- Job: hold a clear dome down on its seal at one end of an underwater vehicle's hull. It comes off at every service.
- Datum: the hull axis and the flange's flat end face.
- Flange: 236 mm across, with eight M4 threads, 10 mm deep, on a 220 mm circle; the first is 22.5° from the top.
- Dome: acrylic, 190 mm across, with a flat rim 210 mm across and 5 mm thick. A 1.5 mm blend joins ball and rim.
- Seal: 2.5 mm cord in a groove 2 mm deep, under the rim.
- Load: the seal's push when the dome is closed. At depth, 0.3 MPa outside presses the dome onto the flange by itself.
- Room: a neighbouring fitting curves over the joint at 118.2 mm radius.
- Fresh water and some sea water, rinsed afterwards.
- Four a year.

The acrylic rim has to be pressed evenly and must not be drilled, so the screws pass outside it and a continuous lip does the pressing. A round part in fours is turned from hollow 6061-T6 bar, drilled, then anodised against the water.

The outside is 236 mm, flush with the flange and inside the 118.2 mm limit. A 211 mm recess takes the 210 mm rim with 0.5 mm all round. The bore is 194 mm, so the lip covers 8 mm of the rim's width and stays clear of the blend at the dome's root.

The lip is 5 mm thick. The recess is 4.8 mm deep against a 5 mm rim, which leaves the ring 0.2 mm off the flange: the screws load the rim and seal, not metal on metal. Eight 4.5 mm holes match the M4 threads. Edges are broken for bare hands.

The part in CadQuery (millimetres):

```python
"""Dome ring."""

import cadquery as cq
from math import cos, radians, sin

CLEAR = {3: 3.4, 4: 4.5, 5: 5.5}
BREAK = 0.5
FLANGE_D = 236
DOME_WALL = 5
DOME_RIM_D = 210
RING_T, RING_BORE, RING_GAP = 10, 194, 0.2
DOME_SCREW_R, DOME_SCREWS = 110, 8


def polar(r, angle):
    return r * cos(radians(angle)), r * sin(radians(angle))


def ring_of(r, count, start=0):
    return [polar(r, start + 360 * n / count) for n in range(count)]


DOME_HOLES = ring_of(DOME_SCREW_R, DOME_SCREWS, 180 / DOME_SCREWS)


def turned(points):
    """Revolves a section of (radius, z) about z."""
    return cq.Workplane("XZ").polyline(points).close().revolve(360, (0, 0), (0, 1))


RING_INSIDE = [(DOME_RIM_D / 2 + 2 * BREAK, RING_GAP), (DOME_RIM_D / 2 + BREAK, RING_GAP + BREAK), (DOME_RIM_D / 2 + BREAK, DOME_WALL),
               (RING_BORE / 2 + BREAK, DOME_WALL), (RING_BORE / 2, DOME_WALL + BREAK)]


def make_dome_ring():
    ring = turned([*RING_INSIDE, (RING_BORE / 2, RING_T - BREAK), (RING_BORE / 2 + BREAK, RING_T), (FLANGE_D / 2 - 1, RING_T),
                   (FLANGE_D / 2, RING_T - 1), (FLANGE_D / 2, RING_GAP + BREAK), (FLANGE_D / 2 - BREAK, RING_GAP)])
    return (
        ring.copyWorkplane(cq.Workplane("XY", origin=(0, 0, RING_T)))
        .pushPoints(DOME_HOLES)
        .hole(CLEAR[4], RING_T)
    )


result = make_dome_ring()
```
